A pool cleaner rolls on two scrubbing rollers, each covered by two of these sleeves end to end. Distances run along the roller from the machine's middle.

- Core: PVC pipe of 63 mm diameter. The other sleeve begins at 0, and an 82 mm flange stands at 157.
- A 4 mm spring pin crosses the pipe at 149. Both its ends stand out to 35 mm from the axis.
- The working radius is 52 mm, which sets the machine's ride height.
- A blocked roller sees 3.7 N·m, possibly all through one sleeve.
- It must grip wet tile, reach into joints, and leave no unwiped stripes.
- Worn sleeves are replaced, so no glue.
- Chlorinated water; 80,000 a year.

Grip and scrubbing both call for something soft, so the sleeve and its fins are one TPE moulding. The bore is 61.7 mm, which stretches by 2% over the pipe and holds without glue. The spring pin passes through the skin as well. If friction gave nothing, each pin end would push with 56 N, about 4 MPa on the 3.4 mm skin.

Sixteen rows of fins stand 17.7 mm high. They taper from 2.9 mm at the root to 1.5 mm at the tip, so they bend at the tip and release from the mould.

Gaps of 3.5 mm split each row into short fins that flex separately. Neighbouring rows shift their gaps by quarters of the 23.5 mm pitch, so that one row wipes what another misses. If every row began half a gap from the middle, a 3.5 mm stripe would stay unwiped where the two sleeves meet. So every other row starts at 0, and the sleeves are pushed up against each other on the pipe. At the flange, all rows run to the sleeve's end at 156.5 mm. Fins that stopped at 139 mm, with low nubs beyond them, would leave the last 17 mm unwiped, as nubs 4.5 mm high reach only 38.8 mm from the axis. The pin passes between two rows, whose roots stand 10.6 mm apart. Each place along the sleeve thus meets fins of at least eight of the sixteen rows in a turn, and no stripe is left.

Fins all round can't leave a two-part mould. Four splits would still drag at rows that lie 22.5° off their draw, where the taper frees only 2°. So eight splits draw out radially, parted along every other row. The pin's holes lie 11° off the draw, and there the soft skin gives way.

The part in build123d (millimetres):

```python
"""Brush. Half of a roller's brush, from the middle of the machine outward. The roller's pin passes between two rows of fins."""

from math import radians, tan
from build123d import *

lean = 1
wheel_tube_d = 63
roller_pin_x = 149
roller_pin_d = 4
roller_pin_free = 4.4
roller_pin_l = 70
brush_r, brush_skin, brush_l, brush_rows, brush_bore = 52, 2.8, 156.5, 16, 61.7
fin_count, fin_pitch, fin_gap, fin_root, fin_tip = 7, 23.5, 3.5, 2.9, 1.5


def front(y):
    """A plane on the -y end: across it x, up z."""
    return Plane.XZ.offset(y)


def outline(*points, on=Plane.XZ):
    """A closed sketch through the points; a third number rounds that corner."""
    with BuildSketch() as sketch:
        with BuildLine():
            Polyline(*(p[:2] for p in points), close=True)
        make_face()
        for u, v, r in (p for p in points if len(p) == 3):
            fillet(sketch.vertices().sort_by_distance((u, v))[0], r)
    face = sketch.face()
    return on * (face if face.normal_at().Z > 0 else -face)


def peg(d, length, draft=lean):
    """A drafted pin or hole that stands on z = 0 with diameter d. A negative length hangs down, a negative draft widens."""
    cone = Solid.make_cone(d / 2, d / 2 - abs(length) * tan(radians(draft)), abs(length)) if draft else Solid.make_cylinder(d / 2, abs(length))
    return cone if length > 0 else Rot(180, 0, 0) * cone


def roller_pin_hole(z, d=roller_pin_d):
    return front(-roller_pin_l / 2).location * Pos(0, z) * peg(d, roller_pin_l, 0)


root, step = wheel_tube_d / 2 + brush_skin, 360 / brush_rows
blade = outline((root - 0.5, -fin_root / 2), (brush_r, -fin_tip / 2), (brush_r, fin_tip / 2), (root - 0.5, fin_root / 2), on=Plane.XY)
fins = []
for row in range(brush_rows):
    turn = Rot(0, 0, row * step - 90)
    # Every other row starts at 0, and all run to the sleeve's end: there the gap's middle lies half a gap outside
    gaps = [(row % 2 - 1) * fin_gap / 2, *(g for k in range(fin_count) if 0 < (g := (k + (0, 0.5, 0.25, 0.75)[row % 4] * (k < fin_count)) * fin_pitch) < brush_l - 5), brush_l + fin_gap / 2]
    fins += [turn * Pos(0, 0, a + fin_gap / 2) * Solid.extrude(blade, (0, 0, b - a - fin_gap)) for a, b in zip(gaps, gaps[1:]) if b - a > fin_gap + 1]
with BuildPart() as brush:
    add(peg(2 * root, brush_l, 0))
    add(fins)
    add(peg(brush_bore, brush_l, 0), mode=Mode.SUBTRACT)
    add(Rot(0, 0, -step / 2) * roller_pin_hole(roller_pin_x, roller_pin_free), mode=Mode.SUBTRACT)

result = brush.part
```
